In a disc-throwing robot, a cross beam that carries two launchers hangs under the side rails of the frame, and this part joins one end of the beam to its rail. Take the middle of the beam's end as datum: the beam is 25.4 mm square and has four M4 threads there, at 7 mm to each side and 7 mm up and down. The rail, a 15.875 mm square aluminium tube with 1 mm walls, runs crosswise on top of the beam, with its middle 20.6 mm above the datum and its outer face flush with the beam's end. Each end carries 35 N of weight and, at a throw, a twist of about 3 N m round the beam's axis; two are needed a year.

Both neighbours end in one flat plane, so a flat plate can join them with every fastener in shear. I cut it by laser from 1.52 mm 5052 sheet.

The twist decides the layout. Four rivets sit in a row on the rail's middle line, at 15 and 45 mm to each side. The outer ones then take 3,000 x 45 / 4,500 = 30 N from the twist and 9 N of weight. On the rail's 1 mm wall that is about 12 MPa. The four M4 screws lie only 9.9 mm from the middle and take about 76 N each from the twist, which the sheet bears easily.

The plate is therefore 104 mm wide along the rail and tapers to about 29 mm at the beam's lower edge, where only the screws need metal. The screw holes are 4.2 mm, closer than usual, so that the beam has little play to rock in. Corners are rounded to 3 mm.

The part in build123d (millimetres):

```python
"""Bed hanger. The bed beam's middle lies on the origin. Its rivets and screws carry the launchers' weight and recoil in shear."""

from build123d import *

POST = 15.875
BEAM = 25.4
GUSSET_T = 1.52
RIVET_HOLE = 3.3
BED_PLUG_SCREWS = [(x, y) for x in (-7, 7) for y in (-7, 7)]
HANGER_RIVETS = [(x, (BEAM + POST) / 2) for x in (-45, -15, 15, 45)]


def sketch_holes(points, d):
    with Locations(*points):
        Circle(d / 2, mode=Mode.SUBTRACT)


wide, low, top = HANGER_RIVETS[-1][0] + 7, BEAM / 2, BEAM / 2 + POST
with BuildPart() as hanger:
    with BuildSketch() as outline:
        Polygon((-low - 2, -low), (low + 2, -low), (wide, low), (wide, top), (-wide, top), (-wide, low), align=None)
        fillet(outline.vertices(), 3)
        sketch_holes(HANGER_RIVETS, RIVET_HOLE)
        sketch_holes(BED_PLUG_SCREWS, 4.2)
    extrude(amount=GUSSET_T)

result = hanger.part
```
